Upright between two frame plates 102 mm apart, this part carries a plate sealer's foil cutter and the springs of its feed rollers. With x from the middle and heights from the foil's line, a fixed blade lies on its front face, held by M4 screws at (±30, 19); a solenoid 36 mm wide and 31 deep stands at heights 80 to 130, its axis 6.8 mm in front of that face and 16.8 mm in front of its back, where a flat strap with M4 screws at (±26, 105) holds it; two M3 guide screws for the springs enter from behind at (±44, 70), and M4 frame screws enter 5 mm behind the front, at heights 40 and 120. The foil's chute passes underneath, up to height 2.8; the solenoid pushes with about 8 N, the springs with 13.5 N together, and 300 are built a year.

The loads are small, so position decides the shape. The solenoid's axis has to stand close to the blade, or its push would tip the blade instead of driving it. Mounted on the front face, the solenoid would have its axis 10 mm too far forward.

I therefore let it into a notch, 40 mm wide and open at the top, with 2 mm to spare at the sides and below. The plate is 10 mm thick, which brings the solenoid's back flush with the rear face (16.8 − 6.8 = 10), and a flat strap can span both. The same thickness leaves 3 mm of metal on each side of the M4 threads in the ends.

The lower edge is at height 5, 2.2 mm above the chute. 

It is laser-cut from aluminium plate, drilled and tapped. The ends are milled to the 102 mm length, so that they sit square on the frame.

The part in CadQuery (millimetres):

```python
"""Cutter plate, drawn lying on its rear face: y is the height from the foil's line.

Sizes named _Z are heights from the bench, where the foil's line is at FILM_Z.
"""

import cadquery as cq

THICK = 10
PITCH = {3: 0.5, 4: 0.7, 5: 0.8, 8: 1, 10: 1}  # M8 and M10 are fine threads
INNER = 51
FILM_Z = 105
BLADE_PINS = [(-30, 19), (30, 19)]
CUTTER_H = (5, 135)
CUTTER_SCREW_Z = (145, 225)
SOLENOID_Z = 210
SOLENOID_L = 50
SOLENOID_W = 36
STRAP_SCREW_X = (-26, 26)
NIP_Z = 175
PINCH_X = (-44, 44)
SIDES = (-1, 1)


def taps(m, depth, plane, points):
    """Blind threads, with the tap drill three pitches deeper."""
    places = cq.Workplane(plane).pushPoints(points)
    threads = places.circle(m / 2).extrude(-depth)
    drills = (
        cq.Workplane(plane)
        .pushPoints(points)
        .circle((m - PITCH[m]) / 2)
        .extrude(-(depth + 3 * PITCH[m]))
    )
    return threads.union(drills)


low, high = CUTTER_H
plate = (
    cq.Workplane("XY", origin=(0, (low + high) / 2, 0))
    .box(2 * INNER, high - low, THICK, centered=(True, True, False))
    .faces(">Z")
    .workplane(origin=(0, 0, THICK))
    .pushPoints(BLADE_PINS)
    .hole(4)
    .pushPoints([(x, NIP_Z - FILM_Z) for x in PINCH_X])
    .hole(3)
    .pushPoints([(x, SOLENOID_Z - FILM_Z) for x in STRAP_SCREW_X])
    .hole(4)
)

solenoid_opening = (
    cq.Workplane("XY", origin=(0, SOLENOID_Z + SOLENOID_L / 2 - FILM_Z, 0))
    .rect(SOLENOID_W + 4, 2 * SOLENOID_L + 4)
    .extrude(THICK)
    .edges("|Z")
    .fillet(2)
)
plate = plate.cut(solenoid_opening)

# M4 threads by which a cross plate is fixed between the side plates
for s in SIDES:
    side = cq.Plane(origin=(s * INNER, 0, THICK / 2), xDir=(0, 1, 0), normal=(s, 0, 0))
    plate = plate.cut(taps(4, 12, side, [(z - FILM_Z, 0) for z in CUTTER_SCREW_Z]))

result = plate
```
